Each plastic tool pot in our magazine is tipped by a ball-shaped roller on its tail. This part joins the roller to the pot. Yearly need: 7,200.

Measure along the pin from the roller's centre. The roller is Ø36 with a 12 mm bore. Its inner end is at -27.8, and a recess Ø19.5 in its outer end has its floor at +7.9; nothing may stand beyond the outer end at +14. The pot's glass-filled nylon boss, Ø19, starts at -28.5. A Ø12.1 pivot bore crosses the boss at -70.7 and must stay clear.

Lifting the heaviest tool puts 0.75 kN across the roller's centre and, with the pot up, as much again pulling it outward. The roller must turn freely, and the joint with the pot must never work loose.

The joint must not loosen in plastic, so the pot is moulded round the pin. That makes it a plain turned part in C45, with the roller's journal induction hardened and ground.

The shank is Ø11.95, which runs freely in the 12 mm bore. Bending is worst where it leaves the boss: 0.75 kN x 28.5 mm = 21 N·m, or about 130 MPa, which C45 carries easily.

It reaches back to -62, so 33.5 mm is buried, and it stops short of the pivot bore. Two grooves there, 3 mm wide and Ø10 at the bottom, fill with nylon. Their shoulders total about 67 mm², so the outward pull presses the plastic with some 11 MPa.

At the outer end a groove at +9 takes a 12 x 1 circlip. With a 1 mm shim under it, the roller has 0.2 mm of play outward, half of it the circlip's in its groove, and 0.7 mm toward the boss. The pin ends at +13, inside the roller.

The part in build123d (millimetres):

```python
"""Tail pin."""

from functools import cache
from build123d import *

UP = (0, 0, 1)
RIGHT = (1, 0, 0)
BACK = (0, 1, 0)
ORIGIN, CUT = (0, 0, 0), Mode.SUBTRACT
TAIL_NECK = 28
TAIL_PIN_D = 12
TAIL_SOCKET = 34
TAIL_END = 14
TAIL_PIN_PLAY = 0.05
TAIL_ANCHORS_Z = (-56, -49)
TAIL_ANCHOR = (10, 3)
TAIL_CIRCLIP_Z = 9
CIRCLIP_GROOVE = (11.5, 1.1)


def facing(at, way):
    """A place whose z axis points this way."""
    return Plane(at, x_dir=RIGHT if abs(way[0]) < 1e-6 else BACK if abs(way[1]) < 1e-6 else UP, z_dir=way).location


def facings(points, way):
    """Places at these points; way is one for all, or a list with one for each."""
    return Locations(*map(facing, points, way if isinstance(way, list) else [way] * len(points)))


def outline(*points, mode=Mode.ADD):
    turning = sum(a[0] * b[1] - b[0] * a[1] for a, b in zip(points, points[1:] + points[:1]))
    Polygon(*(points if turning > 0 else points[::-1]), align=None, mode=mode)


def turned(profile, points=(ORIGIN,), way=UP, mode=Mode.ADD):
    """Revolves (radius, height) corners, with an edge radius as third number, about an axis at each point."""
    with BuildPart(mode=Mode.PRIVATE) as round_body:
        with BuildSketch(Plane.XZ) as section:
            outline(*[p[:2] for p in profile])
            for r, z, radius in (p for p in profile if len(p) == 3):
                fillet(section.vertices().sort_by_distance((r, z, 0))[0], radius)
        revolve(axis=Axis.Z)
    with facings(points, way):
        add(round_body.part, mode=mode)


def steps(start, *lengths, bore=0, lead=0, edge=0):
    """The profile of a stepped round: (diameter, end) after (diameter, end), with a lead-in at both ends and a chamfer on each shoulder's edge."""
    profile = []
    for d, end in lengths:
        profile += [(d / 2, profile[-1][1] if profile else start), (d / 2, end)]
    (r0, z0), (r1, z1) = profile[0], profile[-1]
    for k in range(len(profile) - 3, 0, -2):
        (before, z), (after, _) = profile[k:k + 2]
        if edge and after - before >= 2 * edge:
            profile[k + 1:k + 2] = [(after - edge, z), (after, z + edge)]
        elif edge and before - after >= 2 * edge:
            profile[k:k + 1] = [(before, z - edge), (before - edge, z)]
    if lead:
        profile = [(r0 - lead, z0), (r0, z0 + lead), *profile[1:-1], (r1, z1 - lead), (r1 - lead, z1)]
    return [(bore / 2, z0), *profile, (bore / 2, z1)]


@cache
def make_tail_pin():  # about the roller's centre; two grooves anchor it in the pot's moulding
    with BuildPart() as pin:
        turned(steps(-TAIL_NECK - TAIL_SOCKET, (TAIL_PIN_D - TAIL_PIN_PLAY, TAIL_END - 1), lead=0.8))
        for z, (d, width) in [(TAIL_CIRCLIP_Z, CIRCLIP_GROOVE), *[(z, TAIL_ANCHOR) for z in TAIL_ANCHORS_Z]]:
            turned(steps(z, (TAIL_PIN_D, z + width), bore=d), mode=CUT)
    return pin.part


result = make_tail_pin()
```
